A contactor weighing 1.25 N hangs by a fixed hook on the upper lip of a 35 mm rail, and this part must catch the lower lip by itself when the device is pressed on, and let go when a screwdriver pulls it down from under the case. Measured down from the rail's middle and back from the front face of its lips, the lower lip is 1 mm thick with its edge at 17.25 to 17.75 mm, and the case's channel is 3.5 mm deep and 11.9 mm wide, widening to 16 mm between 22.45 and 39.05 mm; the case ends at 40.5 mm. A spring, 3 mm across and 2.2 mm inside, stands on a case lug at 34 mm, 1.8 mm back and 6.3 mm left of centre, and pushes up with 3.8 N at 10 mm length, rising by 1.27 N/mm; 300,000 a year, for damp cellars.

Acetal slides in a plastic channel without grease and hardly swells in damp, so the latch is moulded from it.

Its nose ends 15.7 mm below the rail's middle and lies 1.55 to 2.05 mm behind the lip. A travel of 2.2 mm therefore always frees it, against 3.8 + 2.2 x 1.27 = 6.6 N at the end. The wide body, 15.6 x 14.3 mm, stops at both ends of the channel's wide part.

A ramp behind the nose lets the lip push the latch down as the device goes on. It runs down to 18.1 mm: 2.4 mm high over 1.7 mm of depth, or 35 degrees from the latch's travel. At 45 degrees it would end at 17.4 mm, and a lip with its edge at 17.75 mm would miss it by 0.35 mm and stop against the latch's flat back. With a friction of 0.2 on the ramp and in the channel, the lip has to push with 4.1 times the spring's force, at most 26 N. The nose's front face slopes only 10 degrees. It narrows the slot from 1.3 to 0.9 mm and takes up play on the 1 mm lip, yet is too shallow for a pull on the device to cam the latch out.

The lower end stands 4 mm out of the case, with a pocket 7.4 mm wide and 2.2 mm deep for the screwdriver. A notch in the left side holds the spring, and a 1.2 x 1.6 mm tongue enters its coils. Two cored pockets keep the body's walls thin.

CAD program (CadQuery, mm):

```python
"""Latch. X runs forward, with the front face of the rail's lips at X = 4.5; Y runs up from the rail's middle, Z to the left from the centre."""

import cadquery as cq

PLAY = 0.2  # running clearance of moulded pieces
HALF = 9
WALL = 1.2
RIB = 1
INNER = 8
ROOF = 39
FLOOR = 4.5
RECESS = 17.75
LATCH_W, LATCH_X, LATCH_END, LOOP_R = 11.5, (1.1, FLOOR - PLAY), -44.5, 3
EYE_W, EYE_Y, EYE_DEEP, NOTCH_W, NOTCH_DEEP = 7.4, (-42.7, -39.7), 2.2, 2.6, 0.4
LATCH_TIP, LATCH_LAND, LATCH_STOP, LATCH_TRAVEL = -15.7, 0.4, -22.5, 2.2
RAMP_END = -18.1  # below the lip's edge, which can lie at -17.75
LATCH_SLOT, LUG_Y = (1.3, 0.9), -34  # the slot narrows to the rail's 1 mm lip, too gently for the lip to cam the latch out
LATCH_SPRING = dict(wire=0.4, outer=3, active_coils=10, free_length=13, fitted_length=10)
LATCH_SPRING_X, LATCH_SPRING_Z = sum(LATCH_X) / 2, INNER - PLAY - LATCH_SPRING["outer"] / 2
SPRING_END_Y = LUG_Y + LATCH_SPRING["fitted_length"]


def prism(points):
    return cq.Workplane("XY").polyline(points).close().extrude(HALF, both=True)


def block(x0, x1, y0, y1, z0, z1):
    return cq.Workplane("XY", origin=(x0, y0, z0)).box(x1 - x0, y1 - y0, z1 - z0, centered=False)


back, front = LATCH_X
nose, root = (FLOOR - slot for slot in LATCH_SLOT)
body_end, notch = LATCH_TRAVEL - ROOF, LATCH_SPRING_Z - LATCH_SPRING["outer"] / 2 - PLAY
ramp = nose - LATCH_LAND - back  # depth of the ramp for the lower lip of the EN 60715 rail

latch = (
    block(back, front, LATCH_END, LATCH_TIP, -LATCH_W / 2, LATCH_W / 2)
    .edges("|X and <Y")
    .fillet(LOOP_R)
    .union(block(back, front, body_end, LATCH_STOP, PLAY - INNER, INNER - PLAY))
    .cut(block(back, front, LATCH_END - NOTCH_DEEP, LATCH_END + NOTCH_DEEP, -NOTCH_W / 2, NOTCH_W / 2))
    .cut(block(front - EYE_DEEP, front, *EYE_Y, -EYE_W / 2, EYE_W / 2))
    .cut(prism([(nose, LATCH_TIP), (root, -RECESS - PLAY), (front, -RECESS - PLAY), (front, LATCH_TIP)]))
    .cut(prism([(back, LATCH_TIP), (back, RAMP_END), (back + ramp, LATCH_TIP)]))
)

# Two cored pockets, and the notch and tongue for the spring
for z0, z1 in ((WALL / 2, notch - WALL), (WALL + PLAY - INNER, -WALL / 2)):
    latch = latch.cut(block(back, front - WALL, body_end + WALL, LATCH_STOP - WALL, z0, z1))
latch = latch.cut(block(back, front, LUG_Y - WALL - PLAY, SPRING_END_Y, notch, INNER))
tongue = cq.Workplane("XY", origin=(LATCH_SPRING_X, SPRING_END_Y - RIB, LATCH_SPRING_Z)).box(
    WALL, 2 * RIB, WALL + 2 * PLAY
)

result = latch.union(tongue)
```
